All lines from the cabinets enter a welding robot through one panel at the back of its base. Design that panel. Sizes in mm, from the panel's centre.
- Seat: flat face with room for 180 by 158; window 134 by 134; six M5 threads at x ±76, y −62, 0 and 62.
- Two rectangular sockets: flange 43 by 93, cut-out 35 by 65, four M4 screws each on 32 by 83.
- One welding socket: 30 thread, flange 42, with a key 4 wide that reaches 18 from its centre.
- One control socket, M16 x 1.5, and one gas union, M12 x 1, both with lock nuts behind.
- Behind the panel, a 120 by 26 circuit board on two M3 standoffs 110 apart, with studs 4 long.
- Plugs are pulled by hand; spatter and dust outside.
- One rectangular socket carries the motors' 200 V. The base is earthed.
- 300 a year.

Everything here is a hole in a flat face, so I laser-cut the plate from S235, tap it in a jig and paint it. Because of the 200 V, the plate must be earthed to the base through its six screws, so the threads and a 10 mm spot round each screw hole are masked and stay bare. It measures 168 by 152 mm, which covers the window and takes the six screws.

The two rectangular sockets stand side by side at x ±46. Between their flanges 49 mm remain, enough for the welding socket's 42 mm flange, so the three round fittings stack on the centre line. The board's two threads lie at y −51, at the edge away from the welding socket and clear of the rectangular sockets' bodies. In front they reach 1 mm under the flanges, so the standoffs' studs must not stand out of the plate.

Thickness follows from the threads. At 4 mm an M4 screw has more than five turns, so the rectangular sockets need no nuts behind. The welding socket's hole has a slot 4.4 mm wide for its key, so the socket cannot turn when a plug is twisted in.

CAD program (build123d, mm):

```python
"""Connector plate."""

import math
from typing import NamedTuple
from build123d import *

PX = (1, 0, 0)
NX = (-1, 0, 0)
PY = (0, 1, 0)
NY = (0, -1, 0)
CENTRE = [(0, 0)]
CUT = Mode.SUBTRACT
PITCH = {3: 0.5, 4: 0.7, 5: 0.8, 6: 1, 8: 1.25, 10: 1.5, 12: 1.75, 16: 2}  # ISO 261, coarse
CLEAR = {3: 3.4, 4: 4.5, 5: 5.5, 6: 6.6, 8: 9, 10: 11, 12: 13.5, 16: 18}


def facing(origin, out, x=None):
    """A place on a face, with z pointing out of the metal."""
    return Plane(origin, x_dir=x or (PY if out in (PX, NX) else PX), z_dir=out).location


def grid(xs, ys):
    return [(x, y) for x in xs for y in ys]


def both(v):
    return -v, v


class Holes(NamedTuple):
    """Like holes in one face. kind: drill (through), blind (drilled), flat (flat floor), ream (through), dowel (reamed, blind), tap (blind), tap through."""
    on: Location
    at: list
    d: float
    depth: float
    kind: str = "drill"
    fine: float = 0

    @property
    def pitch(self):
        return self.fine or PITCH[self.d]

    def places(self, lift=0):
        return [self.on * Pos(x, y, lift) for x, y in self.at]

    def threads(self):
        return [{"male": False, "d": self.d, "pitch": self.pitch, "from": tuple(a.position), "to": tuple(b.position)} for a, b in zip(self.places(), self.places(-self.depth))]


FLOOR = Location()
BOX_BACK = -203
PANEL_SEAT = facing((BOX_BACK, 0, 83), NX, NY)
PANEL = (168, 152, 4)
PANEL_TAPS = Holes(PANEL_SEAT, grid(both(76), (-62, 0, 62)), 5, 9.5, "tap")
HAN_AT, HAN_CUTOUT, HAN_HOLES = grid(both(46), [-4]), (35, 65), grid(both(16), both(41.5))  # Han 10 B bulkhead housing
PANEL_TOP = Pos(0, 0, PANEL[2])
HAN_TAPS = Holes(PANEL_TOP, [(x + u, y + v) for x, y in HAN_AT for u, v in HAN_HOLES], 4, PANEL[2], "tap through")
WELD_HOLE, WELD_NOSE = Holes(PANEL_TOP, [(0, 46)], 30.4, PANEL[2]), (4, 18)  # keyed cut-out of a 70-95 panel socket, EN 60974-12
CONTROL_TAP = Holes(PANEL_TOP, [(0, -30)], 16, PANEL[2], "tap through", 1.5)
GAS_TAP = Holes(PANEL_TOP, [(0, -2)], 12, PANEL[2], "tap through", 1)
BOARD_Y = -51
BOARD_HOLES = grid(both(55), [0])
BOARD_TAPS = Holes(PANEL_TOP, [(x, BOARD_Y) for x, _ in BOARD_HOLES], 3, PANEL[2], "tap through")


def discs(d, at=CENTRE):
    with BuildSketch() as sketch:
        with Locations(*at):
            Circle(d / 2)
    return sketch.sketch


def slab(sketch, z0, z1, on=FLOOR, taper=0, mode=Mode.ADD):
    """Extrudes a sketch from z0 to z1 of a place; with taper it narrows toward z1."""
    way = Plane(on).z_dir * math.copysign(1, z1 - z0)
    faces = [face if face.normal_at().dot(way) > 0 else -face for face in sketch.moved(on * Pos(0, 0, z0)).faces()]
    extrude(faces, amount=abs(z1 - z0), taper=taper, mode=mode)


def rod(d, z0, z1, on=FLOOR, at=CENTRE, mode=Mode.ADD):
    slab(discs(d, at), z0, z1, on, mode=mode)


def drill(*patterns, at=FLOOR):
    """Cuts hole patterns. A blind thread's core hole goes three pitches deeper, a blind reamed hole's 2 deeper."""
    for holes in patterns:
        rod(holes.d, 0, -holes.depth, at * holes.on, holes.at, CUT)
        if holes.kind == "tap":
            rod(holes.d - holes.pitch, 0, -holes.depth - 3 * holes.pitch, at * holes.on, holes.at, CUT)
        if holes.kind == "dowel":
            rod(holes.d - 0.3, 0, -holes.depth - 2, at * holes.on, holes.at, CUT)


def connector_plate_blank():
    with BuildSketch() as blank:
        RectangleRounded(*PANEL[:2], 6)
        with Locations(*HAN_AT):
            RectangleRounded(*HAN_CUTOUT, 3, mode=CUT)
        add(discs(CLEAR[5], PANEL_TAPS.at), mode=CUT)
        with Locations(*WELD_HOLE.at):
            Circle(WELD_HOLE.d / 2, mode=CUT)
            Rectangle(WELD_NOSE[0] + 0.4, WELD_NOSE[1] + 0.4, align=(Align.CENTER, Align.MAX), mode=CUT)
    return blank.sketch


with BuildPart() as plate:
    extrude(connector_plate_blank(), PANEL[2])
    drill(HAN_TAPS, CONTROL_TAP, GAS_TAP, BOARD_TAPS)

result = plate.part
```
